- Top of the lift-off lid on an abrasive drum, 30 drums a year.
- It closes a sheet-metal collar of 637.6 mm inside diameter, flush with the collar's upper edge, and is joined to it permanently.
- A bow handle stands on the middle, with two M6 threads 120 mm apart; its screws come from below.
- One person lifts the lid by that handle to refill the drum. The complete lid may weigh 6.5 kg, of which collar and handle take 2.6 kg.
- It keeps dust in and drips out. The drum is not under pressure and nobody stands on it.

Weight limits the thickness. The disc may weigh 3.9 kg. At 637.6 mm across, 1.2 mm steel weighs 3.0 kg and brings the lid to 5.6 kg; 2 mm steel would weigh 5.0 kg and break the limit.

The only load is the lid's own weight, about 55 N through the handle, so thin sheet is enough. Two 6.6 mm holes, 120 mm apart about the centre, take the handle's screws.

DC01 sheet welds readily to a steel collar. The disc fits inside the collar and leaves an edge weld at the rim. It stays flat: a pressed dome would stiffen it, but a press tool does not pay for 30 a year. It is laser-cut in one pass and powder-coated together with the collar after welding.

The model, in CadQuery:

```python
"""Drum disc."""

import cadquery as cq

CLEARANCE = {3: 3.4, 4: 4.5, 5: 5.5, 6: 6.6, 8: 9, 10: 11, 12: 13.5}

DRUM_D = 640
DRUM_LID_T = 1.2

result = (
    cq.Workplane("XY")
    .circle(DRUM_D / 2 - DRUM_LID_T)
    .pushPoints([(-60, 0), (60, 0)])
    .circle(CLEARANCE[6] / 2)
    .extrude(DRUM_LID_T)
)
```
